- Seals the rim of a steel valve disc against a cone in the valve's body.
- Depths are from the disc's front face, radii from its centre.
- Disc rim: groove floor Ø66.5, between depths 1.5 and 6.5. The front lip is Ø73.5, the rear lip Ø71.
- Cone, when shut: 14°, radius 38.25 mm at depth 0.5, falling to 36.75 mm at depth 6.5. Spindle holes break it down to depth 1.
- The disc swings 90° on an axis 5 mm ahead of its front face and 1 mm beside its centre. The ring slides onto the cone as it shuts.
- Must hold 8 bar from either side and full vacuum, and must not come out of the groove. Turning the valve should take less than 15 N m.
- Mineral oil, -20 to 100 °C, for 30 years.
- Quantity: 4,000 a year.

Nitrile suits mineral oil at these temperatures. I mould it straight onto the primed disc, so it is bonded to the groove and oil has no path behind it.

The sealing band is 2.5 mm wide, between depths 2.75 and 5.25, well clear of the spindle holes. It runs parallel to the 14° cone and stands 0.6 mm proud of it. With 4.7 mm of rubber underneath, that is a squeeze of 13%: enough to seal, and light enough to keep the torque down, which a test must confirm.

From the band the flanks slope down to the edges of the two lips, so the mould can shut on steel there. Both edges of the band are rounded to 0.8 mm, so that the ring rides onto the cone instead of catching.

The model, in build123d:

```python
"""Seat ring."""

from math import radians, tan
from build123d import *

SEAT_ANGLE, THROAT_D, THROAT_Y = 14, 73.5, 11.5
FOOT_D = 10
FLAT = FOOT_D / 2  # y of the disc's front face, counted from the spindle's axis; the spindle's 10 mm foot passes the face on its way in
DISC_D = 73.5
DISC_T, BACK_D = 8, 71  # the rear lip swings clear of the throat
RIM_GROOVE_D, LIP = 66.5, 1.5
BAND_W, BAND_R, SQUEEZE = 2.5, 0.8, 0.6  # the sealing band is squeezed 13% when shut
BAND_Y = FLAT + (DISC_T - BAND_W) / 2


def seat(y, squeeze=0):
    """The point (radius, y) of the seat, or of the free seal that it squeezes."""
    return THROAT_D / 2 + (THROAT_Y - y) * tan(radians(SEAT_ANGLE)) + squeeze, y


band = [Vector(seat(y, SQUEEZE)) - (0, FLAT) for y in (BAND_Y, BAND_Y + BAND_W)]
with BuildPart() as ring:
    with BuildSketch(Plane.XZ) as section:
        Polygon((RIM_GROOVE_D / 2, LIP), (DISC_D / 2, LIP), *band,
                (BACK_D / 2, DISC_T - LIP), (RIM_GROOVE_D / 2, DISC_T - LIP), align=None)
        fillet(section.vertices().sort_by(Axis.X)[-2:], BAND_R)
    revolve(axis=Axis.Z)

result = ring.part
```
